- Needed: 100 a year, for the one-way lock in a prosthetic hand's cord drive. It turns the drum and keeps the cord from running back.
- Datum: shaft axis, z from the lower end.
- Two bearings, 4 mm bore, at z 0 to 4 and 11.7 to 15.7.
- Drum between them, 4 mm bore, held by a 1.5 mm cross pin at z 7.5.
- Hard ring round it: bore 14 mm, outside 20 mm, z 15.8 to 20.8. A tolerance ring holds it, and slips at 1.6 N m within 15%.
- Three needle rollers, 3 × 3.8 mm, lock against that ring; each has a spring of 1.5 mm outside, 3.3 mm long.
- The motor's claw drives it with three prongs, radius 4.8 to 6.8 mm, reaching down to z 16.2; its disc begins at z 19.8.
- Cord torque to hold: up to 2 N m on the rollers, so that the ring always slips before they do.
- Greased; count on a friction of 0.06.

A roller locks only if half the wedge angle stays below the friction angle. With 0.06 that allows just under 6.9°, so the rollers wedge at 6.5°.

On flats, 3.965 mm from the axis, that holds only without load. At 2 N m the rollers, flats and ring give by about 0.02 mm, the rollers run on to about 8°, and the lock needs a friction of 0.07; with 0.06 it slips below 0.5 N m. So each roller wedges on a convex arc of 4.036 mm radius, within 0.01 mm. Its centre lies 0.627 mm from the shaft axis, square to the line from the axis to the roller, on the side toward which the roller locks. The sine of the angle is then at most 0.627 / (4.036 + 1.5) = 0.113, which keeps it at 6.5° however far the roller runs on. With the higher force at this angle the parts give by about 0.03 mm, and a roller runs on by 0.03 / 0.113 = 0.27 mm; its prong stands 0.5 mm off. Moving flats out instead, to 3.993 mm, would leave the rollers only 0.007 mm free, and the bearings' play can use that up.

So small an angle means high force. At 2 N m each roller presses with 2,000 / (3 × 7 × 0.057) = 1,670 N, about 3,800 MPa on the arc, just under the 4,000 MPa that roller contacts bear at rest. That calls for bearing steel at 60 HRC.

Shaft and lobes are one piece, so the drum's cross pin is the only joint between lobes and drum. It is turned, the three pockets are milled, and journal and arcs are ground after hardening. The ring's bore is then ground to suit.

Each pocket has an arc for the roller, a step behind it with a 1.6 mm spring hole, and a wall that the prong pushes. The lobes are 13.6 mm across and as long as the rollers, 3.8 mm. A 0.2 mm collar of 5.4 mm meets only the upper bearing's inner ring.

The part in CadQuery (millimetres):

```python
"""Backstop cam; its lower end lies at z 45.8. The cord's pull wedges a greased roller on each arc; the claw's prongs drive the lobes one way, and push the rollers along the arcs the other."""

import math
import cadquery as cq

LEAD_IN = 0.3


def polar(radius, degrees, about=(0, 0)):
    return about[0] + radius * math.cos(math.radians(degrees)), about[1] + radius * math.sin(math.radians(degrees))


STACK_BORE = 14
BEARING_BORE = 4
BEARING_WIDTH = 4
DRUM_Z = (49.8, 56.8)
DRUM_HUB_D = 5.4
DRUM_HUB_TOP = 57.5
CAM_Z = (61.7, 65.5)
CAM_D, CAM_LOBES, CAM_STEP, CAM_ARC_END, CAM_WALL, WEDGE = 13.6, 3, 1.6, 1.9, 55, 6.5  # the last two in degrees; the wedge locks from a friction of 0.057
ROLLER = (3, 3.8)
ROLLER_SPRING_OUTER = 1.5
ROLLER_SPRING_X = 4.8
ROLLER_SPRING_SEAT = 3.4
ROLLER_AT = polar((STACK_BORE - ROLLER[0]) / 2, WEDGE)
CAM_CREST = ROLLER_AT[0] - ROLLER[0] / 2
CAM_ARC = (STACK_BORE - ROLLER[0]) / 2 / math.cos(math.radians(WEDGE)) - ROLLER[0] / 2  # its radius; on a flat the wedge would open under load
CAM_ARC_AT = (CAM_CREST - CAM_ARC, ROLLER_AT[1])
THIN_PIN = 1.5

CAM_PROFILE = [(0, DRUM_Z[0] - BEARING_WIDTH), (BEARING_BORE / 2 - LEAD_IN, DRUM_Z[0] - BEARING_WIDTH), (BEARING_BORE / 2, DRUM_Z[0] - BEARING_WIDTH + LEAD_IN),
               (BEARING_BORE / 2, DRUM_HUB_TOP + BEARING_WIDTH), (DRUM_HUB_D / 2, DRUM_HUB_TOP + BEARING_WIDTH), (DRUM_HUB_D / 2, CAM_Z[0]),
               (CAM_D / 2, CAM_Z[0]), (CAM_D / 2, CAM_Z[1]), (0, CAM_Z[1])]


def cam_pocket():
    """A roller's pocket: the step behind it, the arc that it wedges on, and the wall that the claw drives."""
    start, end = [math.degrees(math.asin((y - CAM_ARC_AT[1]) / CAM_ARC)) for y in (-CAM_STEP, CAM_ARC_END)]
    return (
        cq.Workplane("XY", origin=(0, 0, CAM_Z[0]))
        .moveTo(*polar(CAM_ARC, start, CAM_ARC_AT))
        .threePointArc(polar(CAM_ARC, (start + end) / 2, CAM_ARC_AT), polar(CAM_ARC, end, CAM_ARC_AT))
        .lineTo(*polar(CAM_CREST + 0.2, CAM_WALL))
        .lineTo(*polar(CAM_D, CAM_WALL))
        .lineTo(CAM_D, -CAM_STEP)
        .close()
        .extrude(CAM_Z[1] - CAM_Z[0])
        .edges("|Z")
        .fillet(0.6)
    )


pocket = cam_pocket()
seat = (
    cq.Workplane("XZ", origin=(ROLLER_SPRING_X, 0, sum(CAM_Z) / 2))
    .circle((ROLLER_SPRING_OUTER + 0.1) / 2)
    .extrude(ROLLER_SPRING_SEAT)
)
pin = cq.Workplane("YZ", origin=(0, 0, sum(DRUM_Z) / 2)).circle(THIN_PIN / 2).extrude(BEARING_BORE, both=True)

cam = cq.Workplane("XZ").polyline(CAM_PROFILE).close().revolve(360, (0, 0, 0), (0, 1, 0)).cut(pin)
for k in range(CAM_LOBES):
    for tool in (pocket, seat):
        cam = cam.cut(tool.rotate((0, 0, 0), (0, 0, 1), 360 * k / CAM_LOBES))

result = cam
```
